- Two of these join a locking slide outside a switch box to a driver plate inside, through slots in the floor, and guide both along the slots.
- Stack from the slide's inner face inward: plastic pad 2.5 mm (hole 8.2), box floor 1.5 mm (slot 8.3 wide), driver plate 3 mm (hole 8.2).
- The stack needs about 0.5 mm of end play for good.
- The slide is 3 mm steel with a 5.1 mm hole, and must be fixed rigidly to the part from outside.
- Motion: 13.4 mm along the slot.
- Worst load: the whole unit, 150 N, hanging on the slide's offset tab. Prying puts about 750 N of pull on the nearer one.
- Indoors; must not come loose. 4,000 a year.

The end play has to survive assembly, so a shoulder sets it and not the riveting force. The stack is 2.5 + 1.5 + 3 = 7.0 mm; the shoulder is 7.5 mm long and leaves 0.5 mm. At 8 mm across, it runs in the 8.3 mm slot.

The head is 13 mm across and 2.4 thick, and laps the driver's 8.2 mm hole by 2.4 mm all round.

A 5 mm tail passes through the slide and is upset outside to 7.5 mm, which clamps the slide against the shoulder. At 750 N the tail carries 750 / 19.6 = 38 MPa.

The steel is soft C10C, because the tail must spread without cracking. The rivet is turned, which gives square faces at both ends of the shoulder, then zinc plated before it is riveted.

The part in FreeCAD (millimetres):

```python
"""Slide rivet."""

import FreeCAD as App
import Part
from FreeCAD import Vector

LEVER_T = 3
RIVETS = {  # shoulder diameter and length, tail diameter, grip, head diameter
    "Slide rivet": (8, 7.5, 5, LEVER_T, 13)}


def make_rivet(name):
    """A shoulder rivet or pin, its shoulder on z = 0; the tail is upset to 1.5 diameters."""
    d, length, tail, grip, head = RIVETS[name]
    steps = [(d, 0, length), (head, length, length + 0.3 * d)]
    steps += [(tail, -grip, 0), (1.5 * tail, -grip - 1.2, -grip)]
    cylinders = [Part.makeCylinder(across / 2, end - start, Vector(0, 0, start)) for across, start, end in steps]
    return cylinders[0].multiFuse(cylinders[1:]).removeSplitter()


slide_rivet = make_rivet("Slide rivet")

result = slide_rivet
Part.show(result)
```
